- Body of a 96-channel pipetting head. Datum: its top face, under the array's centre; y to the rear.
- 12 × 8 pistons, 5.5 across, pitch 9, reach 67.5 down. Each runs through an O-ring 5.3 × 1.5, held by a plate on top (M3 on a 30 × 80 grid, 4 × 2; 4 mm dowels at y ±40).
- Below, 96 nozzles: M5 studs 8 long, each with an O-ring 3.8 × 1 at its root.
- Four 8 mm posts with M5 studs at (±72, ±37).
- Four 6 mm push rods at (±60.5, ±38), in bushes 10 × 15 from below; return springs 9.2 across, their lower ends 31 down.
- Two brackets at x ±70, y 46.5 to 73, end 39 below the datum, each with an M6 thread.
- Room: x ±80, y −46.5 to 71.5.
- A fixed wall stands behind, at y 67 to 68.5. At the head's lowest, the floor of the wall's notch is 85.5 below the datum; a finger needs 25 over it.
- Load: 1 kN upward on the nozzles.
- 150 a year.

All 96 channels must seal, yet only short seats need precision. Because the O-rings stand still and the pistons slide through them, the long bores are plain 6 mm holes, 68 deep, in one block of milled 6061.

Each piston seal sits in a reamed seat of 8.1 × 1.6. The gap of (8.1 − 5.5)/2 = 1.3 squeezes its 1.5 cord by 13 %. Seats this wide leave 0.9 mm between neighbours on the 9 mm pitch, and 0.4 at their lead-ins. Below the bores, 8 mm of metal holds the M5 threads, with a 5.5 × 1.5 seat for each nozzle's ring.

The block is 156 wide and 76 high. A rear ear, 20 thick, reaches under the brackets and takes an M6 screw from below at each side. At its root 1 kN × 46.5 mm on 156 × 20 gives 4.5 MPa.

Bored seats, 5 deep, set the posts upright. Stepped holes take the push rods, their springs above and their bushes below.

The model, in build123d:

```python
"""Cylinder block. Its origin is on the underside, 76 below the brief's datum; names in _Z, and BLOCK_TOP, are heights from the bench."""

from build123d import *

UP = (0, 0, 1)
DOWN = (0, 0, -1)
BACK = (0, 1, 0)
RIGHT = (1, 0, 0)
HANGING = (Align.CENTER, Align.CENTER, Align.MAX)


def grid(pitch_u, pitch_v, columns=2, rows=2, about=(0, 0)):
    return [(about[0] + (i - (columns - 1) / 2) * pitch_u, about[1] + (j - (rows - 1) / 2) * pitch_v) for i in range(columns) for j in range(rows)]


def pairs(u, *levels):
    """Spots to the left and to the right of the middle."""
    return [(side * u, v) for side in (-1, 1) for v in levels]


PITCH = {2.5: 0.45, 3: 0.5, 4: 0.7, 5: 0.8, 6: 1, 8: 1.25}
CLEARANCE = {2.5: 2.9, 3: 3.4, 4: 4.5, 5: 5.5, 6: 6.6, 8: 9}
COUNTERBORE = {2.5: 5, 3: 6, 4: 8, 6: 11, 8: 14}
LEAD_IN = 0.4
SEAL_LEAD_IN = 0.25
WELL_PITCH = 9
CHANNELS = grid(WELL_PITCH, WELL_PITCH, 12, 8)
COLUMN_Y = 134
COLUMN_T = 20
COLUMN_FRONT = COLUMN_Y - COLUMN_T
Z_GUIDE_H = 28
RAIL_SEAT = 2
CARRIAGE_Y = COLUMN_FRONT + RAIL_SEAT - Z_GUIDE_H
CARRIAGE_T = 15
CARRIAGE_FRONT = CARRIAGE_Y - CARRIAGE_T
BLOCK_Z, BLOCK_W, HEAD_D, BLOCK_H = 305, 156, 90, 76
BLOCK_BACK = HEAD_D / 2 + 1.5  # it lies against the head brackets, and the piston plate runs clear of them
EAR_Y, EAR_Z, EAR_H = 70, 322, 20  # at its lowest the ear leaves 26 for a finger over the wall's notch
BORE_D, BORE_L, SEAL_SEAT_D, SEAL_SEAT_L = 6, 68, 8.1, 1.6  # an O-ring of 1.5, squeezed by 13 %, fills the seat's depth and can't shuttle
STACK_SCREWS = grid(30, 80, 4, 2)
SEAL_PLATE_DOWELS = grid(0, 80, 1, 2)
SEAL_DOWEL_DEPTH = 5.2
BLOCK_TOP = BLOCK_Z + BLOCK_H
POSTS = grid(144, 74)
POST_D = 8
POST_STUD = 10
POST_PILOT = 5
RODS = grid(121, 76)
ROD_D = 6
ROD_L = 90
SPRING_L = 45
ROD_BUSH_D = 10
ROD_BUSH_L = 15
SPRING_Z = BLOCK_Z + ROD_L - SPRING_L
STUD_SEAL_D, STUD_SEAL_L = 5.5, 1.5  # squeezes an O-ring of 1 in the stud's relief by a fifth
BRACKET_X = 70
BRACKET_Z = EAR_Z + EAR_H
BRACKET_D = CARRIAGE_FRONT - BLOCK_BACK
HEAD_BOLTS = pairs(BRACKET_X, BLOCK_BACK + BRACKET_D / 2)


def on(spots, level, facing=UP):
    """Places on a face, their z pointing out of it. Spots are (x, y) on a top or bottom, (x, z) on a front or back, (y, z) on a side."""
    axis = [abs(k) for k in facing].index(1)
    return [Plane((*spot[:axis], level, *spot[axis:]), x_dir=BACK if axis == 0 else RIGHT, z_dir=facing).location for spot in spots]


def slab(xs, ys, zs, mode=Mode.ADD):
    with Locations((sum(xs) / 2, sum(ys) / 2, sum(zs) / 2)):
        Box(abs(xs[1] - xs[0]), abs(ys[1] - ys[0]), abs(zs[1] - zs[0]), mode=mode)


def drilled(places, d, depth):
    with Locations(*places):
        Cylinder(d / 2, depth, align=HANGING, mode=Mode.SUBTRACT)


def coned(places, d, depth):
    with Locations(*places):
        Cone(d / 2 - depth, d / 2, depth, align=HANGING, mode=Mode.SUBTRACT)


def bored(places, d, depth):
    """A reamed or bored seat with its lead-in."""
    drilled(places, d, depth)
    coned(places, d + 2 * LEAD_IN, LEAD_IN)


def seal_seat(places, d, depth):
    """Its lead-in lets an O-ring in uncut."""
    drilled(places, d, depth)
    coned(places, d + 2 * SEAL_LEAD_IN, SEAL_LEAD_IN)


def tapped(places, size, depth, blind=True):
    drilled(places, size, depth)
    if blind:
        drilled(places, size - PITCH[size], depth + 2 * PITCH[size])


def counterbored(places, size, depth, through):
    drilled(places, CLEARANCE[size], through)
    drilled(places, COUNTERBORE[size], depth)


with BuildPart() as block:
    slab((-BLOCK_W / 2, BLOCK_W / 2), (-HEAD_D / 2, BLOCK_BACK), (0, BLOCK_H))
    slab((-BLOCK_W / 2, BLOCK_W / 2), (BLOCK_BACK, EAR_Y), (EAR_Z - BLOCK_Z, BRACKET_Z - BLOCK_Z))
    drilled(on(CHANNELS, BLOCK_H), BORE_D, BORE_L)
    seal_seat(on(CHANNELS, BLOCK_H), SEAL_SEAT_D, SEAL_SEAT_L)
    tapped(on(CHANNELS, 0, DOWN), 5, BLOCK_H - BORE_L, blind=False)
    seal_seat(on(CHANNELS, 0, DOWN), STUD_SEAL_D, STUD_SEAL_L)
    tapped(on(STACK_SCREWS, BLOCK_H), 3, 8.5)
    bored(on(SEAL_PLATE_DOWELS, BLOCK_H), 4, SEAL_DOWEL_DEPTH + 0.5)
    bored(on(POSTS, BLOCK_H), POST_D, POST_PILOT)
    tapped(on(POSTS, BLOCK_H - POST_PILOT), 5, POST_STUD + 2)
    drilled(on(RODS, BLOCK_H), 10.5, BLOCK_TOP - SPRING_Z)
    drilled(on(RODS, 0, DOWN), ROD_D + 0.4, SPRING_Z - BLOCK_Z)
    bored(on(RODS, 0, DOWN), ROD_BUSH_D, ROD_BUSH_L)
    counterbored(on(HEAD_BOLTS, EAR_Z - BLOCK_Z, DOWN), 6, 7, EAR_H)

result = block.part
```
